The lower half of a hand-held pen's housing carries its works; x runs along the pen, with the nozzle's axis at y 0, z 0. The upper half meets it at z 2, with a lip 0.6 mm thick and 1.2 deep and 1.7 mm screws at (105.5, -11.7) and (191.2, 4.9); reels with bores of 3.5 and 5.9 turn about (130, -19.5) and (177.5, -18.5), pulled sideways by 5 N at z 0. A slider 6.8 wide and 9.6 high moves 12 mm rearwards: a slot 4 wide in its underside, at x 79.5 to 97 when at rest, must meet a stop good for 100 N, its return spring, 3.7 across on a flat rod 1.3 wide, ends at x 93, z 2.5, and its sprung pin at x 138, y 4.35 must click after 11 mm; 50,000 a year, -10 to 50 °C. The upper half also brings sockets of 1.8 at (102, 4.8) and (170, 4.8), a column bored 3.5 at (152, -32) and, in the neck at x 60, ledges at z 3.9 for latches. The slider's rack, with a groove 1.2 wide at y -1.5, turns a pinion under the front reel; both have their undersides at z -5.8. The undersides of the reels' flanges lie at z -2.9, the rear reel's two sprung fingers need a toothed ring to drag on, and its clean ribbon must stay apart from the used.

The half is an open-and-shut PC moulding with 1.3 mm walls, a 1.5 mm floor and 1 degree of draft from the seam.

The stop is a foot 5.5 mm long and 3.6 wide that rises only to z -2, so the 100 N enters close to the floor. Filling 5.5 mm of the 17.5 mm slot leaves the 12 mm stroke. Two fork arms stand on the foot, 1.6 mm apart, so the rod passes between them while the spring bears on their front.

The reel posts are cored from below to keep their walls even. The front one, 3.4 mm thick, sees 5 × 6 = 30 N mm at the floor, about 8 MPa.

For the click, a cam rises along the pin's path and ends sharply at x 149, which is 11 mm behind the pin's rest. An anvil stands 0.6 mm beyond it for the pin to strike. A rebate at the seam takes the lip, and 1.5 mm pilot holes take the screws.

CAD program (CadQuery, mm):

```python
"""Lower case."""

from math import asin, cos, degrees, radians, sin, tan
import cadquery as cq

DRAFT, FINE = 1, 0.6  # degrees: case walls; ribs, bores and small pieces
PLAY, RUN, FIT, SNUG, TIGHT = 0.2, 0.15, 0.1, 0.05, 0.02  # a side: gaps of pieces that pass, run, locate and nearly touch; overlap of pegs
STROKE = 12
LENGTH, FAR, NEAR, HALF = 209, 7.5, -43.5, 7.5
MOUTH, NECK_Y, NECK_Z = 37.5, 4.9, 6.2
SWELL, FLARE, BLEND_R = (90, 112), (88, 102), 30  # where the neck grows in height, and on its far side
SLANT, ROOT_R, TAIL_R, CORNER_R = 30, 8, 15, 25
WALL, FLOOR, NECK_FLOOR, RIB, TALL_RIB = 1.3, 1.5, 1.2, 1, 1.2
SEAM, LIP_W, LIP_H = 2, 0.6, 1.2
ROOF = HALF - FLOOR
NECK_ROOF = NECK_Z - NECK_FLOOR
NECK_IN = NECK_Y - WALL
RIB_Z = 2.3
TAKE_UP, SUPPLY = (130, -19.5), (177.5, -18.5)
PARTITION_R = 24.3
PARTITION_ARC = (111, 243)
GUIDE_R = 1.5
GRIP_AT, GRIP_L, GRIP_PITCH = (148.5, -10.3), 65, 6
PEGS, PEG_R, PEG_TOP, COLUMN, COLUMN_R = [(102, 4.8), (170, 4.8)], 0.9, 5.4, (152, -32), 1.8
LATCH_X = 60
LATCH_W = 3
LATCH_Z = 4
LATCH_BARB = 0.4
LEDGE_Y = 2.4
PILOT_D = 1.5
BOSS_R = 2
NECK_SCREW, LUG_R, LUG_ANGLE, LUG_END_R = (105.5, -11.7), 27, 56, 2.6
FRONT_POST_R, REAR_POST_R, POST_TOP = 1.7, 2.9, 5.7
ROOT_RIB_Y, SEAT_X, SEAT_END, SEAT_Y = -9.5, 93, 97, 1.8  # the fork that seats the return spring
STOP_X, STOP_TOP = 91.5, -2  # its foot, which stops the slider both ways
RAIL_Y, RAIL_H, FRONT_REST_R, REAR_REST_R = -1.5, 0.9, 17, 15
RIBBON_W = 3.4
REEL_TOP = RIBBON_W / 2 + PLAY
FLANGE_Z = -REEL_TOP - RIB
LEAD_IN = 0.7
DETENT_N = 16
DETENT_TIP = 5.3
DETENT_ROOT = 4.75
DETENT_TOP = -3.3
GEAR_Z = (-5.8, -4)
NOZZLE_Z = NECK_ROOF - PLAY
ROD_Y = 0.65
STEM_Y = 2.85
PLATE_X = 112
ROLLER = (144.5, -0.7)
CLICK_X, CLICK_Y, CLICK_T, CLICK_Z, CLICK_AT = (126, 138), 4.35, 1, -4.7, STROKE - 1
CLICK_RAMP, CLICK_TIP = 1.1, 0.2  # slant and blunt end of the click's pin and cam


def polar(r, angle, about=(0, 0)):
    return about[0] + r * cos(radians(angle)), about[1] + r * sin(radians(angle))


def slant_x(centre, r, y):
    """x at y of the slanted edge that lies r behind a centre."""
    return centre[0] + r / cos(radians(SLANT)) - (y - centre[1]) * tan(radians(SLANT))


def level(z):
    return cq.Workplane("XY", origin=(0, 0, z))


def span(z, x0, x1, y0, y1):
    """A rectangle given by its limits."""
    return level(z).moveTo((x0 + x1) / 2, (y0 + y1) / 2).rect(abs(x1 - x0), abs(y1 - y0))


def arc_band(z, r, width, start, end, centre=(0, 0)):
    """A strip along an arc."""
    inner, outer, middle = r - width / 2, r + width / 2, (start + end) / 2
    return (
        level(z)
        .moveTo(*polar(outer, start, centre))
        .threePointArc(polar(outer, middle, centre), polar(outer, end, centre))
        .lineTo(*polar(inner, end, centre))
        .threePointArc(polar(inner, middle, centre), polar(inner, start, centre))
        .close()
    )


def drafted(outline, height, taper):
    """A level outline drawn up or down with sharp corners; a negative taper widens it."""
    end = outline.offset2D(-abs(height) * tan(radians(taper)), "intersection")[0]
    return cq.Workplane(obj=cq.Solid.makeLoft([outline, end.moved(cq.Location((0, 0, height)))], True))


def bore(centre, r, height):
    """The hollow of a ring that stands on the floor, wider at the top."""
    return cq.Workplane(obj=cq.Solid.makeCone(r, r + height * tan(radians(FINE)), height, cq.Vector(*centre, -ROOF)))


TAIL = (LENGTH - TAIL_R, NEAR + TAIL_R)
CORNER = (slant_x(TAIL, TAIL_R - CORNER_R, FAR - CORNER_R), FAR - CORNER_R)
SCREWS = [NECK_SCREW, polar(LUG_R, LUG_ANGLE, CORNER)]
GUIDE_ANGLE = 180 - degrees(asin((STEM_Y - GUIDE_R - SUPPLY[1]) / PARTITION_R))
GUIDE, PARTITION_END = (polar(PARTITION_R, angle, SUPPLY) for angle in (GUIDE_ANGLE, PARTITION_ARC[1]))
LATCH_SLOT = (LATCH_X - LATCH_W / 2 - FIT, LATCH_X + LATCH_W / 2 + FIT)


def case_plan(inset=0):
    """The case's outline at the seam, run on past the mouth."""
    front_r = TAKE_UP[1] - NEAR
    corners = {(slant_x(TAKE_UP, -front_r, -NECK_Y), -NECK_Y): ROOT_R, (slant_x(TAKE_UP, -front_r, NEAR), NEAR): front_r,
               (slant_x(TAIL, TAIL_R, NEAR), NEAR): TAIL_R, (slant_x(TAIL, TAIL_R, FAR), FAR): CORNER_R,
               (FLARE[1], FAR): BLEND_R, (FLARE[0], NECK_Y): BLEND_R}
    points = [(MOUTH - 5, NECK_Y), (MOUTH - 5, -NECK_Y), *corners]
    plan = cq.Face.makeFromWires(cq.Wire.makePolygon([cq.Vector(x, y, SEAM) for x, y in points], close=True))
    for (x, y), r in corners.items():
        corner = cq.Vector(x, y, SEAM)
        plan = plan.fillet2D(r, [min(plan.Vertices(), key=lambda v: (v.Center() - corner).Length)])
    outline = plan.outerWire()
    return outline.offset2D(-inset)[0] if inset else outline


def case_form(side, inset, neck, body, edge_r):
    """The plan drafted away from the seam, up (1) or down (-1), to a face that swells from the neck to the body."""
    profile = (
        cq.Sketch()
        .polygon([(0, SEAM), (LENGTH + 5, SEAM), (LENGTH + 5, side * body), (SWELL[1], side * body), (SWELL[0], side * neck), (0, side * neck), (0, SEAM)])
        .vertices("not(<X or >X)")
        .fillet(BLEND_R)
    )
    swell = cq.Workplane("XZ", origin=(0, FAR + 1, 0)).placeSketch(profile).extrude(FAR - NEAR + 2)
    return (
        drafted(case_plan(inset), side * 2 * HALF, DRAFT)
        .intersect(swell)
        .edges()
        .filter(lambda e: side * e.Center().z > neck - 0.1 and abs(e.startPoint().x - e.endPoint().x) > 0.01)
        .fillet(edge_r)
    )


def case_room(side):
    return case_form(side, WALL, NECK_ROOF, ROOF, 0.4)


def case_shell(side, lug_z):
    """What both halves share: the shell, the screw lug and the grip lines."""
    lug_plan = (
        cq.Sketch()
        .polygon([(LUG_R - 6, -11.3), (LUG_R + 3.5, 0), (LUG_R - 6, 11.3), (LUG_R - 6, -11.3)])
        .vertices(">X")
        .fillet(LUG_END_R + FIT)
    )
    lug = (
        cq.Workplane(cq.Plane(origin=(*CORNER, SEAM), xDir=(*polar(1, LUG_ANGLE), 0), normal=(0, 0, 1)))
        .placeSketch(lug_plan)
        .extrude(lug_z - SEAM, taper=DRAFT)
    )
    beyond_mouth = (
        cq.Workplane(cq.Plane(origin=(MOUTH, 0, SEAM), xDir=(0, 1, 0), normal=(1, 0, -side * tan(radians(DRAFT)))))
        .rect(4 * HALF, 4 * HALF)
        .extrude(-10)
    )
    grips = (
        level(side * HALF)
        .pushPoints([(GRIP_AT[0] + k * GRIP_PITCH * tan(radians(SLANT)), GRIP_AT[1] - k * GRIP_PITCH) for k in range(4)])
        .rect(GRIP_L, 0.6)
        .extrude(side * 0.15, taper=30)
    )
    return case_form(side, 0, NECK_Z, HALF, 1).union(lug).cut(case_room(side)).cut(beyond_mouth).union(grips)


def lower_pockets():
    """Openings from below: the windows under the neck's latches, and the cored reel posts"""
    window = span(LATCH_Z, *LATCH_SLOT, LEDGE_Y + FIT, NECK_IN + SNUG).val()
    pockets = drafted(window, -LATCH_Z - HALF - 1, -FINE).mirror("XZ", union=True)
    for centre, r, top in ((TAKE_UP, FRONT_POST_R - 0.9, -1), (SUPPLY, REAR_POST_R - 1.2, POST_TOP - 1.2)):
        pockets = pockets.union(level(-HALF - 1).moveTo(*centre).circle(r).extrude(top + HALF + 1, taper=FINE))
    return pockets


def pilot_holes():
    return level(SEAM).pushPoints(SCREWS).circle(PILOT_D / 2).extrude(PLAY - ROOF - SEAM, taper=FINE)


def lap_rebate():
    """Room for the upper half's lip, between the latches."""
    depth = -LIP_H - SNUG
    latches = span(SEAM, LATCH_X - LATCH_W / 2, LATCH_X + LATCH_W / 2, NEAR, FAR).val()
    return (
        drafted(case_plan(WALL - LIP_W - FIT), depth, DRAFT)
        .cut(drafted(case_plan(WALL + FIT), depth, -DRAFT))
        .cut(drafted(latches, depth, -DRAFT))
    )


case = case_shell(-1, SEAM - FLOOR)

# latches that hold the neck shut
top, barb = NECK_ROOF - PLAY, NECK_IN - LATCH_BARB
case = case.union(
    cq.Workplane("YZ", origin=(LATCH_X - LATCH_W / 2, 0, 0))
    .polyline([(NECK_IN, SEAM), (NECK_Y, SEAM), (NECK_Y - SNUG, top), (NECK_IN + FIT, top), (barb, LATCH_Z + 0.15), (barb, LATCH_Z), (NECK_IN, LATCH_Z)])
    .close()
    .extrude(LATCH_W)
    .mirror("XZ", union=True)
)

# detent ring that drags on the supply reel
teeth = cq.Wire.makePolygon(
    [cq.Vector(*polar(DETENT_TIP if k % 2 else DETENT_ROOT, k * 180 / DETENT_N, SUPPLY), -ROOF) for k in range(2 * DETENT_N)], close=True
)
# its lead-in
lead_in = (
    cq.Workplane("XZ", origin=(*SUPPLY, DETENT_TOP))
    .polyline([(DETENT_ROOT - FIT, 0), (DETENT_TIP + SNUG, -LEAD_IN), (DETENT_TIP + SNUG, 0)])
    .close()
    .revolve(360, (0, 0, 0), (0, 1, 0))
)
case = case.union(
    drafted(teeth, ROOF + DETENT_TOP, FINE)
    .cut(bore(SUPPLY, REAR_POST_R + 1, ROOF + DETENT_TOP))
    .cut(lead_in)
)

# reel posts
case = case.union(
    level(-ROOF)
    .moveTo(*TAKE_UP).circle(FRONT_POST_R)
    .moveTo(*SUPPLY).circle(REAR_POST_R)
    .extrude(ROOF + POST_TOP, taper=FINE)
)

# thrust ring under the pinion
case = case.union(level(-ROOF).moveTo(*TAKE_UP).circle(4).circle(3).extrude(ROOF + GEAR_Z[0]))

# rests under the flanges
rest_h = ROOF + FLANGE_Z - SNUG
case = case.union(arc_band(-ROOF, FRONT_REST_R, RIB, 180, 360, TAKE_UP).extrude(rest_h, taper=FINE))
case = case.union(
    level(-ROOF).moveTo(*SUPPLY).circle(REAR_REST_R).extrude(rest_h, taper=FINE)
    .cut(bore(SUPPLY, REAR_REST_R - RIB, rest_h))
)

# partition between clean and used ribbon
partition = arc_band(RIB_Z - PLAY, PARTITION_R, RIB, GUIDE_ANGLE, PARTITION_ARC[1], SUPPLY).val()
case = case.union(drafted(partition, -ROOF - RIB_Z, -FINE))

# guide of the clean run, and the column's peg
guide_h = ROOF + RIB_Z - PLAY
case = case.union(level(-ROOF).moveTo(*GUIDE).circle(GUIDE_R).extrude(guide_h, taper=FINE))
case = case.union(
    level(-ROOF).moveTo(*COLUMN).circle(COLUMN_R + TIGHT).extrude(guide_h, taper=FINE)
    .cut(bore(COLUMN, COLUMN_R - TALL_RIB, guide_h))
)

# rail under the rack
case = case.union(span(-ROOF, PLATE_X + 1, ROLLER[0] + STROKE, RAIL_Y - RIB / 2, RAIL_Y + RIB / 2).extrude(RAIL_H))

# the click's pin climbs this cam's near side, drops off its end onto the anvil, and returns along its far side
x, near, far = CLICK_X[1] + CLICK_AT, CLICK_Y - CLICK_T / 2, CLICK_Y + CLICK_T / 2
cam_h = ROOF + CLICK_Z - PLAY
case = case.union(
    level(-ROOF)
    .polyline([(x - 4.5, far), (x - 4.5, far - CLICK_TIP), (x - 1.5, near), (x, near), (x, near + CLICK_TIP), (x - CLICK_RAMP, far)])
    .close()
    .extrude(cam_h)
)
case = case.union(span(-ROOF, x + 0.6, x + 2.4, far + SNUG, FAR - WALL).extrude(cam_h))

# fork that seats the spring
case = case.union(
    span(STOP_TOP, SEAT_X - SNUG, SEAT_END - PLAY, ROD_Y + RUN, SEAT_Y)
    .extrude(NOZZLE_Z - STOP_TOP, taper=FINE)
    .mirror("XZ", union=True)
)

# its foot takes the hand's force close to the floor
case = case.union(
    span(-ROOF, STOP_X, SEAT_END, -SEAT_Y, SEAT_Y).extrude(ROOF + STOP_TOP)
    .cut(span(-ROOF, STOP_X + TALL_RIB, SEAT_END - TALL_RIB, -ROD_Y, ROD_Y).extrude(ROOF + STOP_TOP))
)

# rib across the neck's root
case = case.union(span(-ROOF, SEAT_END, SEAT_END + TALL_RIB, ROOT_RIB_Y, -NECK_IN).extrude(ROOF - 1, taper=FINE))

# screw boss, the pegs' posts and the partition's tie to the wall
boss_h = ROOF + PLAY + SEAM
peg_post = cq.Sketch().rect(2.4, 2.8).vertices().fillet(0.8)
case = case.union(level(-ROOF - PLAY).moveTo(*NECK_SCREW).circle(BOSS_R).extrude(boss_h, taper=FINE))
case = case.union(
    level(-ROOF - PLAY).pushPoints([(x, y + PLAY) for x, y in PEGS]).placeSketch(peg_post).extrude(boss_h, taper=FINE)
)
case = case.union(
    span(-ROOF - PLAY, PARTITION_END[0] - RIB, PARTITION_END[0] + PLAY, NEAR + RIB, PARTITION_END[1] + 0.4)
    .extrude(boss_h, taper=FINE)
)

# gussets
case = case.union(
    cq.Workplane("XY", origin=(*NECK_SCREW, -ROOF)).polarArray(2.5, 45, 360, 4).rect(2, TALL_RIB).extrude(3, taper=FINE)
)

# pegs
case = case.union(level(SEAM).pushPoints(PEGS).circle(PEG_R + TIGHT).extrude(PEG_TOP - SEAM, taper=FINE))

# boss under the lug
case = case.union(level(SEAM - FLOOR).moveTo(*SCREWS[1]).circle(LUG_END_R).extrude(-HALF, taper=DRAFT))

case = case.cut(pilot_holes()).cut(lower_pockets()).cut(lap_rebate())

result = case
```
